- Function: close the 34 mm slot along the top of a slide's 328 mm body against cardboard dust and chips, while a table travels along it. The band itself stands still.
- Heights are from the body's top, widths from the slot's centre line.
- Ends: a clamp 7.5 mm long is centred 6.5 mm beyond each end of the body. Its two M3 screws stand 44 mm apart across the band.
- Hold-down: magnet strips 2.5 mm wide, flush with the top, on both sides of the slot.
- Table: 106 mm long, with a passage 42 mm wide, from 4.7 to 10.7 mm high. A shoe at each end lifts the band's underside to 6 mm, over a 32 mm radius and down an 18° slope.
- Duty: a 130 mm move every ten seconds, 16 hours a day; 5,760 × 250 days = 1.4 million a year.
- 5,000 a year. Longer bodies will follow, without new shaping tools.

Every move of the table sends a wave through this strip, so bending fatigue decides its thickness. At 0.1 mm, a 32 mm radius gives 190,000 × 0.1 / (2 × 32) = about 300 MPa. At 0.2 mm it would be 600 MPa, more than a million times a year.

The material is hard-rolled 301 stainless. It springs back flat behind the table, and the hard rolling makes it magnetic, which the hold-down needs.

A width of 40 mm covers the slot by 3 mm on each side and both magnet strips fully. It leaves 1 mm on each side in the table's passage, and it fits between the clamp screws, so the band needs no holes where a crack could start.

The ends lie flush with the clamps' outer edges, 348.5 mm apart. The two slopes take up another 1.6 mm, so the flat length is about 350 mm. The strip is bought slit, with rolled round edges, and only sheared to length; a longer body needs just a longer cut.

CAD program (build123d, mm):

```python
"""Dust band. A flat strip, drawn as it lies sprung through the table. x from the table's middle, z from the body's underside, 53.8 below its top."""

import math
from build123d import *

CAP_L = 13
BODY_L = 328
TRAVEL = 156
TABLE_X = CAP_L + (BODY_L + TRAVEL) / 2
TOP_Z = 53.8
TABLE_L = 106
BAND_W, BAND_T = 40, 0.1  # thin enough to stay under its fatigue limit in the wave
BAND_LIFT, BAND_R, BAND_ANGLE = 6, 32, 18  # its way through the table
CLAMP_W = 7.5
CLAMP_OFF = 6.5
BAND_L = BODY_L + 2 * CLAMP_OFF + CLAMP_W
BAND_RUN = (BAND_LIFT - 2 * BAND_R * (1 - math.cos(math.radians(BAND_ANGLE)))) / math.sin(math.radians(BAND_ANGLE))


def band_line():
    """The band's underside from the table's end down to the body: ends of two arcs and the slope between."""
    a, top = math.radians(BAND_ANGLE), TOP_Z + BAND_LIFT
    dx, dz, run = BAND_R * math.sin(a), BAND_R * (1 - math.cos(a)), BAND_RUN * math.cos(a)
    return [(0, top), (dx, top - dz), (dx + run, TOP_Z + dz), (2 * dx + run, TOP_Z)]


crest, knee, heel, foot = [(TABLE_L / 2 + x, z) for x, z in band_line()]
start = CAP_L + (BODY_L - BAND_L) / 2 - TABLE_X
with BuildPart() as band:
    with BuildSketch(Plane.XZ):
        with BuildLine() as under:
            RadiusArc(crest, knee, BAND_R)
            Line(knee, heel)
            RadiusArc(heel, foot, -BAND_R)
            Line((0, crest[1]), crest)
            mirror(about=Plane.YZ)
            Line(foot, (start + BAND_L, TOP_Z))
            Line((-foot[0], TOP_Z), (start, TOP_Z))
            offset(under.wire(), BAND_T, side=Side.LEFT)
        make_face()
    extrude(amount=BAND_W / 2, both=True)

result = band.part
```
